Between a robot's elbow joint and its forearm the arm turns through a right angle, and a row of cables 12 mm wide must pass inside. The datum is the centre of the joint's flange, z along its axis into the part. This flange is 116 mm across, with an 86.9 × 3 mm spigot, keyholes for eight M5 bolts on a 100 mm circle (first 22.5° from x) and a slot for a 3 mm dowel at 53 mm radius, 37.5° from x toward −y. The forearm's flange, square to x, lies at x = 64, z = 54.9 mm: 86 mm across, with a 61.9 × 3 mm spigot, six M4 on a 71 mm circle (first 30° from z) and a 3 mm dowel at 38.5 mm radius, 50° from z toward −y. Bolts and dowels are set in this part first. The joint's peak torque is 157 N m. Volume: 1,000 a year, in paint mist.

Two round flanges at right angles, 116 and 86 mm across, are best joined by a bend that shrinks steadily from one to the other. The outside then meets both neighbours flush and leaves no ledge for paint.

I cast it in A356 in a gravity die. The hollow is wider in the middle than at either mouth, so a sand core forms it. Halfway round, the wall is about 11 mm; there 157,000 N mm / 64,800 mm³ gives 2.4 MPa. Toward the seats the metal grows to 20 and 16 mm, to hold the threads and dowels. The holes on the inside of the bend limit the hollow to about 80 mm across. At 88 mm the part would be some 145 g lighter, but the two M5 holes, drilled 12.3 mm deep, would break into the hollow by about 2 mm and leave burrs and chips in the cables' way, and the two M4 holes would stop within 1 mm of it. At 80 mm all four end blind, with over 2 mm of metal round their points.

Both seats are milled, with recesses of 87 and 62 mm, 3.5 mm deep, so the spigots centre without touching bottom. Peak torque shears the M5 seat with 157 / (8 × 0.05) = 393 N a bolt. At a friction of 0.15 that takes 2.6 kN of preload, and even a class 8.8 M5 gives about 7 kN. The forearm's seat is bent instead: the worst M4 is pulled with at most 2 × 157 / (6 × 0.0355) = 1.5 kN, well under its preload.

The model, in build123d:

```python
"""Elbow."""

import math
from types import SimpleNamespace as NS
from build123d import *

WRIST_OFFSET = 122.3        # J5 beside J1
LEAD_IN = 0.5
PITCH = {2: 0.4, 3: 0.5, 4: 0.7, 5: 0.8, 6: 1, 8: 1.25, 10: 1.5}
DRILL_POINT = 140
DOWEL_D, DOWEL_L, DOWEL_PROUD, DOWEL_DRILLED = 3, 10, 2.5, 9
O_RING = 1.2
BOARD_T = 1.6


class Drive(NS):
    """z runs from the face that the drive is screwed to up to its cap, x along the branch."""


S = Drive(
    name="Small", gear_size=17, rated=31, peak=54, motor="0.45 N m", core_d=1.6, count=6, ring_screw=(4, 12), seam_bolt=(4, 14), gear_screw=(3, 30), flange_screw=(3, 10),
    r=43, belly=45.5, belly_z=60, foot=11, length=112, branch_z=56, branch_x=50, blend=16, port_r=23,
    rim=84, slant=23, trim=8, trim_slant=18, cap_round=6, dish_r=30, room_r=41.6,
    chrome=3.5, ring_pcr=35.5, ring_seat=5, spanner_room=9, eye_d=8.5, twist=13, dowel_turns=(50, 40), hub_r=30, flange_pcr=26.2, flange_seat=6.5, o_ring_bores=(44, 67),
    gear_r=40, gear_pcr=37, gear_from=15, gear_to=33, race_r=32.5, spline_r=22.1, shoulder=36,
    shaft_r=12.5, bearing_r=18.5, bearing="6805", bore_r=9.5, tube_r=8.25, tube_bore=7,
    stator_r=32.5, gap_r=19.5, stator_to=56.5, ledge=62, posts=(60, 180, 300), post_r=37, storey=7, tube_teeth=28, waves=4, brake_newtons=72, brake_turn=-60, socket_turn=240,
    rod_x=-24, clutch_spring=(0.6, 1.4, 320), sensor="iC-MU150", pole_pairs=32, pole_w=1.5,
    grams=dict(flexspline=210, circular=240, wave=110, stator=250, rotor=50, code=6))
L = Drive(
    name="Large", gear_size=25, rated=87, peak=157, motor="1.3 N m", core_d=2.2, count=8, ring_screw=(5, 16), seam_bolt=(5, 18), gear_screw=(4, 35), flange_screw=(4, 16),
    r=58, belly=60.5, belly_z=76, foot=15, length=148, branch_z=75, branch_x=71.2, blend=22, port_r=32,
    rim=110, slant=25, trim=11, trim_slant=18.5, cap_round=6, dish_r=44, room_r=56.2,
    chrome=6, ring_pcr=50, ring_seat=7, spanner_room=10.5, eye_d=9.7, twist=10, dowel_turns=(37.5, 30), hub_r=42.5, flange_pcr=37.5, flange_seat=7.5, o_ring_bores=(64, 93),
    gear_r=55, gear_pcr=51, gear_from=20, gear_to=44, race_r=45, spline_r=32.1, shoulder=48,
    shaft_r=17.5, bearing_r=23.5, bearing="6807", bore_r=14.5, tube_r=12.25, tube_bore=11,
    stator_r=45, gap_r=27, stator_to=74.5, ledge=81, posts=(45, 135, 225, 315), post_r=51.5, storey=12, tube_teeth=38, waves=5, brake_newtons=190, brake_turn=-80, socket_turn=270,
    rod_x=-30, clutch_spring=(0.8, 1.6, 590), sensor="iC-MU", pole_pairs=64, pole_w=1.28,
    grams=dict(flexspline=520, circular=610, wave=270, stator=620, rotor=140, code=18))
SPIGOT_STEP = 1
SPIGOT_H = 3
BAND_LAND = 2.5
BAND_T = 3
BEARING_W = 7
SLEEVE_WALL = 1.5
FIRST_STOREY = 16
MODULE = 0.8
PINION_TEETH = 22
BRAKE_SHEET = 1
S.circlip, L.circlip = (1.2, 0.55), (1.5, 0.85)     # DIN 471: thickness, depth of the groove
TRACK_PITCH = 3.6
GUIDE_HEAD_D = 6
LEVERAGE = 3                # travel of the lever's noses to that of the solenoid's rod
LEAD_Y = -21
S.hold_downs, L.hold_downs = [], list(zip((37.5, 44, 37.5, 37.5), L.posts))     # screws close to the wave spring; one stands back from the lever
for j in (S, L):
    j.ring_top, j.collar_r, j.bolt_seat = j.foot - 0.5, j.r - BAND_T, j.chrome + BAND_LAND
    j.seam_dowel, j.tube_dowel = zip((j.ring_pcr + 3, j.ring_pcr), j.dowel_turns)
    j.sleeve_r, j.neck_r = j.shaft_r + SLEEVE_WALL, j.shaft_r - 0.5
    j.upper_bearing = j.shoulder - 2 - BEARING_W
    j.pin_r, j.slider_r, j.disc_r = j.neck_r + 6.5, j.neck_r + 11.5, j.neck_r + 16
    j.arm_y = j.pin_r + GUIDE_HEAD_D / 2 + 0.5
    j.pivot_x = j.rod_x * LEVERAGE / (LEVERAGE - 1)
    j.boards = [j.ledge + BRAKE_SHEET + FIRST_STOREY + k * (j.storey + BOARD_T) for k in range(3)]
    j.post_top = j.boards[2] + BOARD_T + j.storey
    j.board_r, j.board_bore, j.riser_x = j.post_r + 4, j.tube_r + 1.5, j.room_r - 2.6
    j.lead_r, j.socket_r = j.stator_r - 1.5, j.stator_r + 1
    j.lead_turn = j.socket_turn + math.degrees(math.atan2(LEAD_Y, j.socket_r))
    j.tube_top = j.boards[2] - 1.2
    j.encoder_r = MODULE * (j.tube_teeth + PINION_TEETH) / 2
    j.track_r = j.pole_pairs * j.pole_w / math.pi
    j.sensor_at = (j.track_r - TRACK_PITCH / 2, j.brake_turn - 90)
    j.o_rings = [(bore + O_RING) / 2 for bore in (*j.o_ring_bores, 2 * j.bearing_r)]
    j.plugs = (-j.board_bore - 9, j.riser_x - 16)       # for the lead from the tube, and that from the branch
    j.header = (j.post_r - 5, j.posts[-1] + 27 - 7 * (j is L))
ELBOW_X, ELBOW_R = 64, S.r
ELBOW_Z = L.branch_x + S.branch_z + S.branch_x - WRIST_OFFSET
FLIP = Rot(180, 0, 0)
ELBOW_END = Location(Plane((ELBOW_X, 0, ELBOW_Z), x_dir=(0, 0, 1), z_dir=(1, 0, 0)))


def polar(r, angle, z=0):
    return (r * math.cos(math.radians(angle)), r * math.sin(math.radians(angle)), z)


def spread(count, first=0):
    return [first + 360 * k / count for k in range(count)]


def chamfered(points):
    """The corners of an outline; a third number is that corner's chamfer."""
    out = []
    for before, p, after in zip(points[-1:] + points, points, points[1:] + points[:1]):
        out += [tuple(p[i] + (q[i] - p[i]) * p[2] / math.dist(p[:2], q[:2]) for i in (0, 1)) for q in (before, after)] if len(p) > 2 else [p]
    return out


def half_section(profile):
    return Face(Wire.make_polygon([(r, 0, z) for r, z in chamfered(profile)]))


def spun(profile):
    return Solid.revolve(half_section(profile), 360, Axis.Z)


def hole(at, way, d, depth, **more):
    """d to depth from at; "cbore": (d, depth), "tap": (d, pitch, depth), "ream": depth and "sink": d are cut from the same side."""
    return NS(**{"at": Vector(at), "way": Vector(way), "d": d, "depth": depth, "cbore": None, "tap": None, "ream": None, "sink": None, "point": DRILL_POINT, **more})


def tapped(at, way, m, length, pitch=None, **more):
    pitch = pitch or PITCH[m]
    return hole(at, way, round(m - pitch, 2), length + 2.2 * pitch, tap=(m, pitch, length), **more)


def moved(frame, holes):
    plane = Plane(frame)
    return [hole(plane.from_local_coords(h.at), plane.from_local_coords(h.way) - plane.origin, h.d, h.depth, cbore=h.cbore, tap=h.tap, ream=h.ream, sink=h.sink, point=h.point) for h in holes]


def drilled(holes):
    cutters = []
    for h in holes:
        steps = [(s[0] / 2, s[-1]) for s in (h.cbore, h.tap) if s] + ([(h.d / 2, h.ream), (h.d / 2 - 0.1, h.depth)] if h.ream else [(h.d / 2, h.depth)])
        profile, z = [(0, 0)], 0
        for r, to in steps:
            profile, z = profile + [(r, z), (r, to)], to
        if h.sink:
            profile[1:2] = [(h.sink / 2, 0), (h.d / 2, (h.sink - h.d) / 2)]
        tip = z + steps[-1][0] / math.tan(math.radians(h.point / 2))
        cutters.append(Plane(h.at, z_dir=h.way) * spun(profile + [(0, tip)]))
    return cutters


DOWN = (0, 0, -1)


def bolt_angles(j):
    return spread(j.count, 180 / j.count)


def seat_holes(j, tube=False):
    """In the face that an output flange or a seam ring is bolted to, or in the end of an arm tube."""
    m, length = j.ring_screw
    return [tapped(polar(j.ring_pcr, a), DOWN, m, length - j.ring_seat + 1.5) for a in bolt_angles(j)] + [
        hole(polar(*(j.tube_dowel if tube else j.seam_dowel)), DOWN, DOWEL_D, DOWEL_DRILLED, ream=DOWEL_DRILLED if tube else DOWEL_L - DOWEL_PROUD)]


def seat_recess(j):
    r = j.hub_r + SPIGOT_STEP
    return [(0, -SPIGOT_H - 0.5), (r, -SPIGOT_H - 0.5), (r, -LEAD_IN), (r + LEAD_IN, 0), (0, 0)]


def elbow_body(radii):
    """A quarter bend through evenly spaced round sections."""
    with BuildPart() as body:
        for k, r in enumerate(radii):
            t = k / (len(radii) - 1)
            turn, out = t * math.pi / 2, ELBOW_X + (ELBOW_Z - ELBOW_X) * t * t * (3 - 2 * t)
            with BuildSketch(Plane((ELBOW_X - out * math.cos(turn), 0, out * math.sin(turn)), x_dir=(math.cos(turn), 0, -math.sin(turn)), z_dir=(math.sin(turn), 0, math.cos(turn)))):
                Circle(r)
        loft()
    return body.part


ELBOW_OUTSIDE = (L.r, 57.2, 55.6, 53.4, 51, 48.5, 46.2, 44.3, ELBOW_R)
ELBOW_INSIDE = (38, 39, 39, 39, 40, 36, 31, 29, 27)         # clear of the bolt holes on the inside of the bend


def elbow_holes():
    return moved(FLIP, seat_holes(L)) + moved(ELBOW_END, seat_holes(S))


with BuildPart() as elbow:
    add(elbow_body(ELBOW_OUTSIDE))
    add([FLIP * spun(seat_recess(L)), ELBOW_END * spun(seat_recess(S))], mode=Mode.SUBTRACT)
    add(elbow_body(ELBOW_INSIDE), mode=Mode.SUBTRACT)
    add(drilled(elbow_holes()), mode=Mode.SUBTRACT)

result = elbow.part
```
